Two cables cross the flat top of a drone's body side by side, and this part keeps them in place. Sizes are from the point on the deck midway between them.
- Cables: 10 mm across, rubber jacket, 13 mm between centres, axes 8 mm above the deck. They carry 1,000 V, so nothing may cut into the jacket.
- They are laid in from above after the holder is fixed, and must come out again without tools.
- The deck has two M4 threads, 20 mm to one side of the midpoint and 6 mm each way along the cables. The screws are 10 mm long.
- Holders stand 150 mm apart. The cables are light, but shake in the rotors' wash.
- Rain and spray.
- 150 a year.

Pushing cables in from above and pulling them out by hand asks for an open, springy seat. I print it in PA12, which is smooth against the jacket, insulates, and needs no mould for 150 a year.

Each seat is a 10.2 mm bore with its axis 8 mm above the deck. The opening above it is 8.4 mm wide, so a cable must be squeezed by 1.6 mm to pass, and the edges then close over it. The block is only 10 mm long, which keeps the sides easy to spread. Between the seats 2.8 mm of nylon is left, and 2.4 mm outside them.

Square edges on a seat can cut into a jacket when a cable is pushed in or shakes. The edges of the mouths are therefore rounded to 1.2 mm, and those at the ends of the seats to 1 mm, which leaves 8 mm of each seat at its full bore.

A foot 22 mm long and 4 mm thick reaches out to one side. It starts at the block's side, 3.5 mm clear of the nearer cable, which keeps its square edges off the jacket. Its two 4.5 mm holes lie clear of the cables, so the screws can be reached with the cables in place.

The model, in CadQuery:

```python
"""Feed holder. The two cables, or feeds, are pushed into its seats from above."""

import math
import cadquery as cq

CLEAR = {3: 3.4, 4: 4.5, 5: 5.5, 6: 6.6, 8: 8.2, 10: 10.5}
FEED_D = 10
FEED_Y = (-4, 9)
FEED_RISE = 8
HOLDER_SCREWS = [(-6, 20), (6, 20)]
MOUTH_ROUND, END_ROUND = 1.2, 1  # no square edge may touch a jacket; the ends' smaller radius can follow the rounded mouths

half = (FEED_Y[1] - FEED_Y[0]) / 2
top = FEED_RISE + FEED_D / 2
seat_r = (FEED_D + 0.2) / 2
mouth = 0.42 * FEED_D  # half the mouth's width
lip = FEED_RISE + math.sqrt(seat_r**2 - mouth**2)  # where the mouth meets the round seat

part = cq.Workplane("XY").box(10, 2 * (half + 7.5), top, centered=(True, True, False))
for y in (-half, half):
    seat = (
        cq.Workplane("YZ")
        .moveTo(y - mouth, 2 * FEED_RISE)
        .lineTo(y - mouth, lip)
        .threePointArc((y, FEED_RISE - seat_r), (y + mouth, lip))
        .lineTo(y + mouth, 2 * FEED_RISE)
        .close()
        .extrude(11, both=True)
    )
    part = part.cut(seat)

# the mouths' edges along the cables, then the edges at both ends
inner = cq.selectors.BoxSelector((-6, -half - 7, 1), (6, half + 7, top + 1))
part = part.edges("|X").edges(inner).fillet(MOUTH_ROUND)
part = part.faces("<X or >X").edges(inner).fillet(END_ROUND)

# the foot, clear of the cables
foot_y = (half + 7.5, HOLDER_SCREWS[0][1] + 5)
foot = (
    cq.Workplane("XY")
    .moveTo(0, sum(foot_y) / 2)
    .rect(22, foot_y[1] - foot_y[0])
    .pushPoints(HOLDER_SCREWS)
    .circle(CLEAR[4] / 2)
    .extrude(4)
)

result = part.union(foot)
```
